- Rear end of a hollow drive shaft: takes torque from a belt pulley and passes it to a Ø25 tube with a Ø20 bore.
- Datum: front face of the shaft's bearing, forward positive.
- Bearing 30 × 47 × 9 from −9 to 0. It locates the whole shaft endways.
- Pulley from −32 to −13, bore Ø30, keyway 5 mm wide and 2.3 mm deep.
- The Ø25 tube begins at +5.
- A Ø12 shaft runs through the middle. Its bearing, 12 × 21 × 5, lies from −33 to −28, with its outer ring fixed in this part.
- From +4 forward, everything turns inside another tube of Ø35 bore.
- Peak torque 11 N m, 2,970 rpm.
- 200 a year.

Two bearings, a pulley and a tube meet within 63 mm, so the piece is turned from S355, with its journal ground.

One Ø30.01 journal takes pulley and bearing. The bearing is pressed against a Ø33 collar, and a circlip groove behind it holds it the other way. The collar clears the surrounding tube by 1 mm. It has a socket of Ø25.15 × 25 mm, in which the tube is bonded; a press fit could push the two out of line.

The pulley's 5 mm keyway suits the thin wall. A 3 mm deep slot leaves 2 mm over the Ø20 bore, where the usual 8 mm key would leave 1. The 14 mm key presses with 733 N / (2 × 9 mm²) = 41 MPa. At the rear a Ø21.025 seat holds the small bearing by retaining compound, so its ring isn't squeezed.

The part in CadQuery (millimetres):

```python
"""Tube end. z runs forward along its axis; the brief's datum, the front face of the shaft's bearing, lies at z = 128."""

import cadquery as cq

LEAD = 0.8
TIGHT = 0.01
BONDED = 0.025  # added to a seat that holds its bearing by retaining compound
KEY = dict(width=5, shaft=3)  # DIN 6885-1; shaft is the depth of the keyway
CLIP = (28.6, 1.5)  # DIN 471: groove, thickness
CLIP_PLAY = 0.1
BEARING = {"6801": (12, 21, 5), "6906": (30, 47, 9)}  # ISO 15
CASE_BACK = 128
PITCH_TUBE = dict(d=25, journal=30, bore=20, start=95)
TUBE_END = dict(d=33, collar=30, socket=25, gap=0.15, key=14, key_at=13.5)
END_LEAD = 0.5

REAR_BEARING_X = CASE_BACK - BEARING["6906"][2]
START, COLLAR = PITCH_TUBE["start"], CASE_BACK + TUBE_END["collar"]
END_GROOVE = (REAR_BEARING_X - CLIP[1] - CLIP_PLAY, REAR_BEARING_X)

journal_r = (PITCH_TUBE["journal"] + TIGHT) / 2
collar_r = TUBE_END["d"] / 2
bore_r = PITCH_TUBE["bore"] / 2
seat_r = (BEARING["6801"][1] + BONDED) / 2
seat_end = START + BEARING["6801"][2]
socket_r = (PITCH_TUBE["d"] + TUBE_END["gap"]) / 2
socket_end = COLLAR - TUBE_END["socket"]

# The stepped shaft with its bearing seat and tube socket, as (radius, z)
end = (
    cq.Workplane("XZ")
    .polyline([
        (seat_r + LEAD, START),
        (journal_r - END_LEAD, START),
        (journal_r, START + END_LEAD),
        (journal_r, CASE_BACK),
        (collar_r - END_LEAD, CASE_BACK),
        (collar_r, CASE_BACK + END_LEAD),
        (collar_r, COLLAR - END_LEAD),
        (collar_r - END_LEAD, COLLAR),
        (socket_r + LEAD, COLLAR),
        (socket_r, COLLAR - LEAD),
        (socket_r, socket_end),
        (bore_r, socket_end),
        (bore_r, seat_end),
        (seat_r, seat_end),
        (seat_r, START + LEAD),
    ])
    .close()
    .revolve(360, (0, 0), (0, 1))
)

# A groove in the shaft for the retaining ring
groove = (
    cq.Workplane("XY", origin=(0, 0, END_GROOVE[0]))
    .circle(PITCH_TUBE["journal"])
    .circle(CLIP[0] / 2)
    .extrude(END_GROOVE[1] - END_GROOVE[0])
)

# The keyway on the +x side of the shaft
keyway = (
    cq.Workplane("YZ", origin=(PITCH_TUBE["journal"] / 2 - KEY["shaft"], 0, START + TUBE_END["key_at"]))
    .slot2D(TUBE_END["key"], KEY["width"], 90)
    .extrude(PITCH_TUBE["journal"] / 2)
)

result = end.cut(groove).cut(keyway)
```
